Please design the link between a servo arm and a control-surface lever on a small aircraft. The two pivots are 44 mm apart, and both swing 35° each way on equal 16 mm radii, so the link moves parallel to itself.

At the servo end is a plastic arm, 1.5 mm thick, with a drilled 1.25 mm hole. The link must pivot in it without a separate fastener and must not fall out. At the other end is a screw connector, 5 mm across, with a 1.4 mm cross hole that holds the link 2.7 mm to one side of the arm's middle; its screw clamps the link wherever the surface is centred, so leave some length for setting.

A stalled servo puts up to 14 N through it, in push as well as pull. It runs outside the wing in damp grass. We build 100 aircraft a year with two links each.

Both holes suit 1.2 mm wire, so the question is whether that is stiff enough in push. Over 44 mm the buckling load is π² x 193,000 x 0.102 / 44² = 100 N, seven times the servo's 14 N. Hard-drawn stainless 304 needs no coating against wet grass.

A Z-bend holds the wire in the arm without a clip. The wire steps sideways by 5.4 mm. Two bends of 1.5 mm radius use 3 mm of that, and the 2.4 mm left straight is the pivot, enough for the 1.5 mm arm. A 5 mm tail beyond the step keeps it from slipping out. But the tail's bend does not pass the arm's hole as drilled: it needs 1.6 mm of width in a 1.5 mm plate, 0.35 mm more than the hole has. So the arm's designer is asked to have the hole countersunk at 45°, 0.5 mm deep on both faces, before the wire is hooked in. In the 0.5 mm left between them the bend needs only 1.24 mm, so it passes, and this 0.5 mm of straight hole bears the 14 N at 23 MPa. The step puts the pull 2.7 mm off the arm's middle, which bends the wire at about 220 MPa.

The other end stays straight and runs 7 mm past the connector's axis, for centring. Both ends are chamfered by 0.2 mm, so that they enter the holes.

CAD program (FreeCAD, mm):

```python
"""Pushrod."""

import FreeCAD as App
import Part
from FreeCAD import Vector

WIRE, WIRE_CHAMFER = 1.2, 0.2
SERVO_Z = 44
Z_BEND, Z_BEND_R = 2.7, 1.5  # the bend passes the arm's 1.25 hole once this is countersunk 0.5 deep on both faces
PUSHROD = [Vector(SERVO_Z + 5, 0, -2 * Z_BEND), Vector(SERVO_Z, 0, -2 * Z_BEND), Vector(SERVO_Z, 0, 0), Vector(-7, 0, 0)]
corners = PUSHROD
radius = Z_BEND_R

# straight runs joined by right-angle bends
edges = []
start = corners[0]
for before, corner, after in zip(corners, corners[1:], corners[2:]):
    bend_start = corner + (before - corner).normalize() * radius
    bend_end = corner + (after - corner).normalize() * radius
    center = bend_start + bend_end - corner
    middle = center + (corner - center).normalize() * radius
    edges.append(Part.LineSegment(start, bend_start).toShape())
    edges.append(Part.Arc(bend_start, middle, bend_end).toShape())
    start = bend_end
edges.append(Part.LineSegment(start, corners[-1]).toShape())
path = Part.Wire(edges)

profile = Part.Wire(Part.Circle(corners[0], corners[1] - corners[0], WIRE / 2).toShape())
wire = path.makePipeShell([profile], True, False)

ends = [e for e in wire.Edges
        if min((e.CenterOfMass - p).Length for p in (corners[0], corners[-1])) < 0.01]
wire = wire.makeChamfer(WIRE_CHAMFER, ends)

result = wire
Part.show(result)
```
